- A servo actuator hangs on two of these, one on each side, and passes its thrust through them to the frame.
- Measured outward from the actuator's side face:
  - the actuator has a 20 mm seat, 6 mm deep, with an M8 thread 13 mm deep in its floor
  - a bronze bush with a 20 mm bore runs from 0.1 to 17.5 mm
- The whole assembly slides in between two plates, so nothing may stand out beyond 17.5 mm.
- Load: 2.9 kN across each pin, in pulses.
- The actuator tilts slightly on the pins while it is lined up.
- It must come out from outside with a hand tool.

Seat and bush leave 23.5 mm of length, and the pin uses all of it. It is turned to 19.95 mm, so it slides into both 20 mm bores by hand. Both ends have 0.5 mm chamfers.

The seat is only 6 mm deep and would not hold a pin by itself, so an M8 screw through the middle pulls it onto the seat's floor. Its head must not stand out. A 14 mm counterbore, 8.5 mm deep, takes the 8 mm head.

With the screw removed, the pin's end is flush with the bush, and smooth holes would give no tool a hold to pull it out. So the screw hole is 8.5 mm instead of the usual 9 mm, and is tapped M10 for 8 mm below the counterbore. The M8 screw still passes, and a long M10 screw turned into that thread gives a grip to pull the pin by.

The counterbore ends well outside the actuator's face, where the pin is sheared. Only the screw hole weakens that section. With the 8.5 mm hole, 2,900 N over 256 mm² is 11 MPa; even if the M10 tap cuts into that section, 234 mm² are left, and it is 12 MPa. I use 42CrMo4 for a smooth journal that is harder than the bronze, not for the shear.

CAD program (FreeCAD, mm):

```python
"""Trunnion pin. z = 0 is its outer end, 17.5 mm out from the actuator's side face; z points outward."""

import FreeCAD as App
import Part
from FreeCAD import Vector

LEAD_IN = 0.5
COUNTERBORE = {4: 7.5, 8: 14, 10: 17.5, 12: 20}
PLATE_GAP = 125
INNER = PLATE_GAP / 2
ACTUATOR_W = 90
PIN_D = 20
PIN_SEAT = 6
PIN_SINK = 8.5
PULL_THREAD, PULL_CORE, PULL_L = 10, 8.5, 8  # M10, to pull the pin by; the M8 screw passes through its core
DOWN = Vector(0, 0, -1)

length = INNER - ACTUATOR_W / 2 + PIN_SEAT
pin = Part.makeCylinder(PIN_D / 2 - 0.025, length, Vector(0, 0, -length))
pin = pin.makeChamfer(LEAD_IN, [e for e in pin.Edges if isinstance(e.Curve, Part.Circle)])
pin = pin.cut(Part.makeCylinder(PULL_CORE / 2, length + 1, Vector(0, 0, 0), DOWN))
pin = pin.cut(Part.makeCylinder(COUNTERBORE[8] / 2, PIN_SINK, Vector(0, 0, 0), DOWN))
pin = pin.cut(Part.makeCylinder(PULL_THREAD / 2, PIN_SINK + PULL_L, Vector(0, 0, 0), DOWN))  # M10 thread below the counterbore

result = pin
Part.show(result)
```
